Children should see the spinning weight that drives their drawing toy, and never touch it. This part closes it in. Sizes are in mm from the centre of the frame plate's flat top face, z up.
- The weight sweeps out to 26 from the centre and up to z 23.1.
- A fixed tower below it reaches 27.8 from the centre and z 13.5.
- The plate has two sockets, Ø5.3, at radius 32.6, at 70° and 250°. Their floors are 1.3 thick with the upper face at z −3.9; 2.2 × 6.5 screws come up through them.
- A switch knob's slot begins 34.5 from the centre, at about 273°.
- The part must stand a child's knocks, and screws must not craze it.
- 50,000 a year.

The cover has to be clear and take thread-forming screws, so it is moulded in a clear grade of ABS, which does not craze round them. The tool is polished.

It is 62 mm across and 26 mm high with a 1.2 mm wall. That leaves about 1.6 mm at the weight's upper edge and 1.7 mm above it. The wall leans 5°, so the polished face releases without scuffing.

A flange of 34.3 mm radius rests on the plate and stops just short of the switch slot. Two 5 mm pegs hang 3.9 mm below it, down to the socket floors. The screws enter them by 5.2 mm. Each pilot hole is 5.8 mm deep and ends above the flange's top, so a small pip there closes it with 0.9 mm of plastic. The flange swells round each peg to carry it.

The part in build123d (millimetres):

```python
"""Dome."""

import functools
import math
from build123d import *

DRAFT = 1
FINE_DRAFT = 0.6  # seats, ribs and bores
LEAD_IN, ROOT_R = 0.3, 0.5
EDGE_R = 0.4
SCREW_L = 6.5
PILOT_D = 1.8
SCREW_FLOOR = 1.3
PILOT_DEPTH = SCREW_L - SCREW_FLOOR + 0.6
BOSS_D = 5
DOME_SCREW_R, DOME_SCREW_ANGLE = 32.6, 70
SOCKET_Z = -5.2
DOME_R, DOME_H, DOME_WALL, DOME_DRAFT, DOME_CORNER_R = 31, 26, 1.2, 5, 4
FLANGE_R, FLANGE_T = 34.3, 1.4
PIP_D, PIP_Z = 3.8, 2.8
PEG_D, PEG_ROOT_R = BOSS_D, 0.25
UP = (Align.CENTER, Align.CENTER, Align.MIN)
DOWN = (Align.CENTER, Align.CENTER, Align.MAX)


def lean(height, angle):
    """How far a drafted wall moves in over its height."""
    return height * math.tan(math.radians(angle))


def polar(radius, angle):
    return Vector(radius, 0).rotate(Axis.Z, angle)


def level(z):
    return Plane.XY.offset(z)


def peg(d, height, angle=FINE_DRAFT, align=UP):
    """A drafted boss or core pin, d across at its root, that stands on z = 0 or hangs from it."""
    root, tip = d / 2, d / 2 - lean(height, angle)
    radii = (root, tip) if align == UP else (tip, root)
    return Solid.make_cone(*radii, height, level(0 if align == UP else -height))


def outline(plane, points):
    with BuildSketch(plane) as sketch:
        with BuildLine():
            Polyline(*points, close=True)
        make_face()
    return sketch.sketch


def half_section(points):
    """Radius and height of a piece that is round about z."""
    return outline(Plane.XZ, points)


def pilot_hole(d):
    """A cored hole for a thread-forming screw, rising from z = 0."""
    r = d / 2
    with BuildPart() as hole:
        revolve(half_section([(0, 0), (r + LEAD_IN, 0), (r, LEAD_IN), (r - lean(PILOT_DEPTH, FINE_DRAFT), PILOT_DEPTH), (0, PILOT_DEPTH)]), Axis.Z)
    return hole.part


def dome_screw_places():
    return [polar(DOME_SCREW_R, DOME_SCREW_ANGLE + turn) for turn in (0, 180)]


def dome_section(inset):
    """Half the room that the dome's skin encloses, inset from its outside."""
    r, top = DOME_R - inset, DOME_H - inset
    with BuildSketch(Plane.XZ) as sketch:
        Polygon((0, 0), (r, 0), (r - lean(top, DOME_DRAFT), top), (0, top), align=None)
        fillet(sketch.vertices().group_by(Axis.Y)[-1].sort_by(Axis.X)[-1], DOME_CORNER_R - inset)
    return sketch.sketch


@functools.cache
def make_dome():
    peg_z = SOCKET_Z + SCREW_FLOOR
    with BuildPart() as pip:
        add(peg(PIP_D, PIP_Z - FLANGE_T / 2, 10))
        fillet(pip.edges().sort_by(Axis.Z)[-1], 2 * EDGE_R)
    with BuildPart() as dome:
        # Flange; it swells a little over each screw peg
        with BuildSketch():
            Circle(FLANGE_R)
            with Locations(*dome_screw_places()):
                Circle(DOME_SCREW_R - DOME_R + DOME_WALL)
        extrude(amount=FLANGE_T)
        fillet(dome.faces().sort_by(Axis.Z)[-1].edges(), 0.5)
        revolve(dome_section(0), Axis.Z)
        fillet(dome.faces().filter_by(Axis.Z).filter_by_position(Axis.Z, FLANGE_T - 0.01, FLANGE_T + 0.01)[0].inner_wires().edges(), ROOT_R)
        with Locations(*dome_screw_places()):
            add(peg(PEG_D, -peg_z, DRAFT, DOWN))
            with Locations((0, 0, FLANGE_T / 2)):
                add(pip.part)
        fillet(dome.faces().filter_by(Axis.Z).filter_by_position(Axis.Z, -0.01, 0.01)[0].inner_wires().edges(), PEG_ROOT_R)
        revolve(dome_section(DOME_WALL), Axis.Z, mode=Mode.SUBTRACT)
        with Locations(*[p + Vector(0, 0, peg_z) for p in dome_screw_places()]):
            add(pilot_hole(PILOT_D), mode=Mode.SUBTRACT)
    return dome.part


result = make_dome()
```
